This is the moving upper half of an undriven roller slide under a microscope deck. It travels along x. Datum: centre of the slide's underside; the carriage's top face is at z = 25.

Neighbours:
- two rails, 8.3 x 8 x 100 mm, backs at y = ±26, tops at z = 16.5, M3 screws at x = ±12.5 and ±37.5, y = ±29.5;
- the base, with its floor at z = 8 and side walls up to z = 16.5 beyond |y| = 44;
- the base's own two rails, of the same size, backs at y = ±44, tops at z = 16.5;
- a 4 mm pin at the base's centre, up to z = 13, which must stop the travel at ±14 mm;
- base screws at (±25, 0) with 10.5 mm heads, put in from above through this part;
- on top, either a deck with M6 screws at (±25, ±25), or another slide with M6 screws at (0, ±25) and 4 mm dowels at (0, ±40); the screws of both reach 7.5 mm into this part.

Driven slides share this section, so keep two runs free along x for their 7 mm springs at y = ±16, z = 12.5. The load is 200 N down, with saline drips. Yearly need: 600.

The part is a T in section. Its middle, 52 mm wide, hangs between the rails to z = 8.5, 0.5 mm above the base's floor. Its flanges, 8 mm thick, pass 0.5 mm over the base's walls and rails. The sides of the middle are the shoulders that the rails bear on.

A closed slot, 5 mm wide and 32 mm long, runs over the 4 mm pin. Its ends stop the carriage at (32 - 4) / 2 = 14 mm. It is cut up to z = 13.5 and clears the pin's top by 0.5 mm.

Two arched grooves, 8 mm wide, leave the spring runs free. Two 11.1 mm holes let the base screws and their key through. Six M6 threads serve both kinds of upper neighbour, and two blind seats, 5 mm deep, hold the dowels by a press fit. The M6 threads run out over the rails, whose tops lie 8.5 mm below the top face: the screws end 1 mm above them, and longer ones must not be used.

I mill it from 6061-T6 bar, taking rail seats and shoulders in one set-up to keep them parallel. Black anodising protects it from saline.

The model, in build123d:

```python
"""Follower carriage."""

from build123d import *

GRID = 25
M3 = 3
M6 = 6
CBORE = {M3: 6, M6: 11.1}
PRESS = -0.03
SLIDE_W, SLIDE_H, TRAVEL, GAP = 100, 25, 25.4, 0.5
OVERRUN = 1.3  # the hard stops lie this far beyond the driven slides' stroke of 12.7 each way
TRACK_Y = 35
TRACK_Z = SLIDE_H / 2
DOWEL_D = 4
DOWEL_L = 10
DOWEL_AT = 40
STOP_SLOT_W, STOP_SLOT_DEEP = 5, 5
SPRING_Y, GROOVE_W = 16, 8
RAIL_H = 8
PAIR_W = 18
RAIL_HOLE_Y = 3.5
RAIL_PITCH = 25
HALF, STROKE = SLIDE_W / 2, TRAVEL / 2
HARD_STOP = STROKE + OVERRUN
RAIL_LOW, RAIL_TOP = TRACK_Z - RAIL_H / 2, TRACK_Z + RAIL_H / 2
INNER_Y = TRACK_Y - PAIR_W / 2
FLANGE_Z = RAIL_TOP + GAP
SIGNS = (-1, 1)
CORNERS = [(a * GRID, b * GRID) for a, b in ((-1, -1), (1, -1), (1, 1), (-1, 1))]
ALONG, ACROSS = [(s * GRID, 0) for s in SIGNS], [(0, s * GRID) for s in SIGNS]
RAIL_X = [(i - 1.5) * RAIL_PITCH for i in range(4)]
CARRIAGE_RAIL_HOLES = [(x, s * (INNER_Y + RAIL_HOLE_Y)) for s in SIGNS for x in RAIL_X]
CARRIAGE_DOWELS = [(0, s * DOWEL_AT) for s in SIGNS]
HIGH = (Align.CENTER, Align.CENTER, Align.MAX)


def on(z, points):
    return [Pos(x, y, z) for x, y in points]


def bore(d, deep):
    """A hole that goes in from each of the current places."""
    Cylinder(d / 2, deep, align=HIGH, mode=Mode.SUBTRACT)


with BuildPart() as carriage:
    with BuildSketch(Plane.YZ):
        Polygon((0, RAIL_LOW), (INNER_Y, RAIL_LOW), (INNER_Y, RAIL_TOP), (TRACK_Y, RAIL_TOP), (TRACK_Y, FLANGE_Z), (HALF, FLANGE_Z),
                (HALF, SLIDE_H), (0, SLIDE_H), align=None)
        with Locations((SPRING_Y, RAIL_LOW)):  # arched groove for a spring
            SlotOverall(2 * (FLANGE_Z - RAIL_LOW), GROOVE_W, rotation=90, mode=Mode.SUBTRACT)
        mirror(about=Plane.YZ)
    extrude(amount=HALF, both=True)
    with BuildSketch(Plane.XY.offset(RAIL_LOW)):  # the ends of this slot are the hard stops
        SlotOverall(2 * HARD_STOP + DOWEL_D, STOP_SLOT_W)
    extrude(amount=STOP_SLOT_DEEP, mode=Mode.SUBTRACT)
    for points, d in ((CORNERS + ACROSS, M6), (ALONG, CBORE[M6]), (CARRIAGE_RAIL_HOLES, M3)):
        with Locations(*on(SLIDE_H, points)):
            bore(d, SLIDE_H)
    with Locations(*on(SLIDE_H, CARRIAGE_DOWELS)):
        bore(DOWEL_D + PRESS, DOWEL_L / 2)

result = carriage.part
```
